Please design the scrubbing ring for a pool robot's rollers. The rings carry the robot, drive it and loosen dirt from tiles and liner.

All sizes are from the roller's axis:
- Five rings sit side by side on a 200 mm long tube, 48 mm in diameter. It has three lengthwise keys at 120°, 4 mm wide and 1.2 mm high.
- The axis runs 50 mm above the pool's floor. The hull's wall is 55 mm away.
- Speed is 40 rpm either way. A jammed roller brings 6 N m to its five rings together.
- Out of the water, the 12.5 kg robot rests on twenty rings.

Chlorinated water, sun when parked. Rings are pushed on by hand and must not creep. 100,000 a year.

The ring must grip the tube, bend at its tips and stand chlorine, so it is moulded in EPDM. It is 40 mm wide and 100 mm across.

The sleeve is 3.8 mm thick with a 46.4 mm bore. On the 48 mm tube it stretches by 3.4 %, which holds it in place. Three slots fit over the keys, so torque does not depend on friction: 1.2 N m a ring is only some 16 N on each key.

Twelve fins stand in each of two rows. They taper from 3.6 mm at the root to 2.4 mm at the tip, with about 23 mm free to bend. The rows are staggered by half a pitch, so one row's fin lands between two of the other's and the robot runs more evenly.

The compression mould parts between the rows. Each half forms its own row, so the stagger needs no slides.

CAD program (CadQuery, mm):

```python
"""Brush ring. Two staggered rows of fins on a sleeve that is stretched over the tube."""

import cadquery as cq

BRUSH_D = 100
BRUSH_L = 40
FINS = 12
FIN_T = 3
TUBE_D = 48
TUBE_KEYS = 3
KEY_W = 4
KEY_OUT = 1.2

r0, r1, half = TUBE_D / 2 - 0.8, BRUSH_D / 2, BRUSH_L / 2

fin = (
    cq.Workplane("XY")
    .polyline([(r0 + 1, -FIN_T / 2 - 0.4), (r1, -FIN_T / 2 + 0.3), (r1, FIN_T / 2 - 0.3), (r0 + 1, FIN_T / 2 + 0.4)])
    .close()
    .extrude(half - 1.5)
)
lower_fin = fin.translate((0, 0, -(half - 1.5)))

part = cq.Workplane("XY", origin=(0, 0, -half)).circle(r0 + 3.8).circle(r0).extrude(BRUSH_L)
for k in range(FINS):
    part = part.union(fin.rotate((0, 0, 0), (0, 0, 1), k * 360 / FINS))
    part = part.union(lower_fin.rotate((0, 0, 0), (0, 0, 1), (k + 0.5) * 360 / FINS))

keys = (
    cq.Workplane("XY", origin=(0, 0, -half))
    .polarArray(TUBE_D / 2, 0, 360, TUBE_KEYS)
    .rect(2 * KEY_OUT, KEY_W)
    .extrude(BRUSH_L)
)

result = part.cut(keys)
```
